Two USB-C sockets face down from a drone's belly and must be kept clean of spray and grit when nothing is plugged in, from -20 to 50 °C; the cover is pulled off with a fingernail and pushed back many times. From the centre of the socket's outer face, the opening is 8.4 × 2.6 mm and 6.8 mm deep, and the bezel round it measures 15 × 10 mm and stands 0.8 mm proud of the belly. With two on each aircraft, 8,000 are needed a year.

Silicone stays soft over the whole temperature range, so the cover can hold by its own squeeze and needs no catch. It is pressed in a simple two-part mould.

A tongue of 8.5 × 2.7 mm is 0.1 mm larger than the opening each way. It goes in 4 mm, well short of the socket's 6.8 mm depth, so that the cap seats on the bezel. A USB-C socket has a contact blade in its middle, about 6.7 mm wide and 0.7 mm thick. A solid tongue would strike this blade and the cap could not seat, so the tongue has a slot of 7 × 0.7 mm there, over its whole 4 mm. This leaves 1 mm of silicone for the gap of 0.95 mm on each face of the blade, which keeps the squeeze.

The cap is 19 × 13 mm and 1.6 mm thick. It stands over the bezel by 2 mm at the ends and 1.5 mm at the sides, and a fingernail lifts it by that edge. Its sides slope by 10° and its corners are rounded by 4 mm.

The part in build123d (millimetres):

```python
"""Port cover."""

from build123d import *

DRAFT = 1


def rect(u0, u1, v0, v1):
    return [(u0, v0), (u1, v0), (u1, v1), (u0, v1)]


def about(u, v, wide, long):
    return rect(u - wide / 2, u + wide / 2, v - long / 2, v + long / 2)


def outline(corners, radius=0, plane=Plane.XY):
    face = Face(Wire.make_polygon([(*corner, 0) for corner in corners]))
    return plane * (face.fillet_2d(radius, face.vertices()) if radius else face)


def pad(corners, start, end, radius=0, draft=DRAFT, plane=Plane.XY):
    """An outline, extruded along its plane's normal from start to end, narrowing by its draft."""
    face, run = outline(corners, radius, plane.offset(start)), plane.z_dir * (end - start)
    if not draft:
        return Solid.extrude(face, run)
    return Solid.extrude_taper(face if face.normal_at().dot(run) > 0 else -face, run, draft)


with BuildPart() as cover:
    add(pad(about(0, 0, 19, 13), 0, 1.6, 4, 10))
    add(pad(about(0, 0, 8.5, 2.7), 0, -4, 1.2, 0))
    add(pad(about(0, 0, 7, 0.7), -4, 0, draft=0), mode=Mode.SUBTRACT)  # for the socket's contact blade

result = cover.part
```
